- Rod and piston in one for a dry vacuum pump: it has no wrist pin and rocks 5.5° each way in a 60 mm bore.
- Datum: centre of the lower bearing.
- Bearing: 55 mm outside, 13 wide, pressed in with retaining compound and kept from moving outboard.
- Seal: a PTFE washer, 0.8 thick with a 44 mm hole, its top at 75.5, on a shim of nominally 0.2. The bore folds its edge down, and this lip must stay free to spring.
- A retainer clamps the seal. It reaches down 2.8 at 43.8 across, then tapers to 16 across at 7.2 deep, and must not touch bottom.
- One central M5 screw pulls it with 3 kN; its tip is at 56.
- A counterweight passes 8.5 outboard of the datum.
- Load: 270 N along the rod, 1,400 times a minute, with no oil.
- 40,000 a year.

Low moving mass and 40,000 a year point to die-cast A380, with only eye, top, recess and thread machined.

The eye has 4 mm of wall round the bearing and a 1 mm lip outboard as its stop. That lip ends at 7.5, 1 mm short of the counterweight. The eye is bored 0.03 mm under the bearing's size. Across 55 mm aluminium outgrows steel by about 0.00055 mm per °C, so some 55 °C of warming uses up the press, and the retaining compound then holds the ring. The shank is a 4 mm web with a round core down its middle, which also takes the screw. Its weakest section is about 100 mm²: 270 / 100 = 2.7 MPa, so stiffness and casting decide its form.

The top disc is 57.6 mm across. Inside the folded seal that leaves 0.4 mm, and below the disc the piston falls away like a bowl, so nothing backs the lip. A 1 mm radius on the disc's edge supports the fold.

The recess is 0.6 mm deeper than the retainer, so the screw's whole force goes into the seal. The thread holds 11.6 mm of the screw, over twice its diameter, as aluminium needs.

The part in build123d (millimetres):

```python
"""Piston rod."""

from functools import cache
from build123d import *

BORE = 60
ROD_L = 73.5
STOCK = 0.5
LEAD_IN = 0.5  # chamfer at the mouths of close fits
ROD_BEARING = (30, 55, 13, 38)  # 6006
EYE_PRESS = 0.03
EYE_R, EYE_LIP_D, EYE_LIP_T, ROD_WEB_T, DISC_R, DISC_T, SEAT_R = 31.5, 50, 1, 4, 28.8, 2, 1
CUP_T = 0.8
CUP_BEND = 2
SHIM_T = 0.2
RETAINER_T = 1.8
PILOT_D, PILOT_L, BOSS_D, BOSS_L, BOSS_PLAY = 43.8, 2.8, 16, 7.2, 0.6
PISTON_TAP_L, PISTON_DRILL_L = 13, 15.5
BOTTOM = (Align.CENTER, Align.CENTER, Align.MIN)


def turned(points, axis=Axis.Z):
    """A solid of revolution: points are (r, z) about Z, or (x, r) about X; a third number rounds that corner."""
    with BuildPart() as body:
        with BuildSketch(Plane.XZ) as section:
            Polygon(*(point[:2] for point in points), align=None)
            for *corner, radius in (point for point in points if len(point) == 3):
                fillet(section.vertices().sort_by_distance(corner)[0], radius)
        revolve(axis=axis)
    return body.part


CUP_TOP = ROD_L + CUP_BEND  # heights count from the middle of the eye
ROD_TOP = CUP_TOP - CUP_T - SHIM_T
PILOT_FLOOR, BOSS_FLOOR = CUP_TOP - PILOT_L - BOSS_PLAY, CUP_TOP - BOSS_L - BOSS_PLAY
CROWN = CUP_TOP + RETAINER_T
ROD_CORE = [(0, ROD_TOP + STOCK), (PILOT_D / 2 - 0.3, ROD_TOP + STOCK), (PILOT_D / 2 - 0.5, PILOT_FLOOR), (BOSS_D / 2, BOSS_FLOOR), (1.9, BOSS_FLOOR), (1.6, BOSS_FLOOR - 9, 1), (0, BOSS_FLOOR - 9)]
EYE_CORE = [(-ROD_BEARING[2] / 2, 0), (-ROD_BEARING[2] / 2, ROD_BEARING[1] / 2 - 0.3), (ROD_BEARING[2] / 2 - STOCK, ROD_BEARING[1] / 2 - 0.8), (ROD_BEARING[2] / 2 - STOCK, 0)]


@cache
def rod_casting():
    """The piston is a bowl, which falls away behind the cup's lip; the eye has a shoulder on its outboard side."""
    half, lip, under = ROD_BEARING[2] / 2, ROD_BEARING[2] / 2 + EYE_LIP_T, BOSS_FLOOR - 0.5
    with BuildPart() as rod:
        with BuildSketch(Plane.YZ):
            Polygon((-13, EYE_R - 3), (13, EYE_R - 3), (9, 50), (20, under + 2), (-20, under + 2), (-9, 50), align=None)
        extrude(amount=ROD_WEB_T / 2, both=True, taper=3)
        add(turned([(0, EYE_R - 2), (4.5, EYE_R - 2), (4.8, under - 6, 4), (PILOT_D / 2 + 2, under + 1.5, 4), (DISC_R + 0.4, ROD_TOP - DISC_T), (DISC_R + 0.4, ROD_TOP + STOCK), (0, ROD_TOP + STOCK)]))
        add(turned(ROD_CORE), mode=Mode.SUBTRACT)
        add(turned([(-half, 0), (-half, EYE_R - 0.25), (0, EYE_R), (lip, EYE_R - 0.25), (lip, EYE_LIP_D / 2 + 0.1), (half - STOCK, EYE_LIP_D / 2), (half - STOCK, 0)], Axis.X))
        add(turned(EYE_CORE, Axis.X), mode=Mode.SUBTRACT)
    return rod.part


half, eye = ROD_BEARING[2] / 2, (ROD_BEARING[1] - EYE_PRESS) / 2
with BuildPart() as rod:
    add(rod_casting())
    add(turned([(0, ROD_TOP), (DISC_R, ROD_TOP, SEAT_R), (DISC_R, ROD_TOP - DISC_T - 1), (BORE, ROD_TOP - DISC_T - 1), (BORE, CROWN), (0, CROWN)]), mode=Mode.SUBTRACT)  # curved seat under the cup's bend
    add(turned([(-half, 0), (-half, eye + LEAD_IN), (LEAD_IN - half, eye), (half, eye), (half, 0)], Axis.X), mode=Mode.SUBTRACT)
    with Locations((0, 0, PILOT_FLOOR)):
        Cylinder(PILOT_D / 2 + 0.05, PILOT_L + 1, align=BOTTOM, mode=Mode.SUBTRACT)
    with Locations((0, 0, BOSS_FLOOR)):
        add(turned([(0, 0), (2.5, 0), (2.5, -PISTON_TAP_L), (2.1, -PISTON_TAP_L), (2.1, -PISTON_DRILL_L), (0, -PISTON_DRILL_L - 0.76)]), mode=Mode.SUBTRACT)  # M5

result = rod.part
```
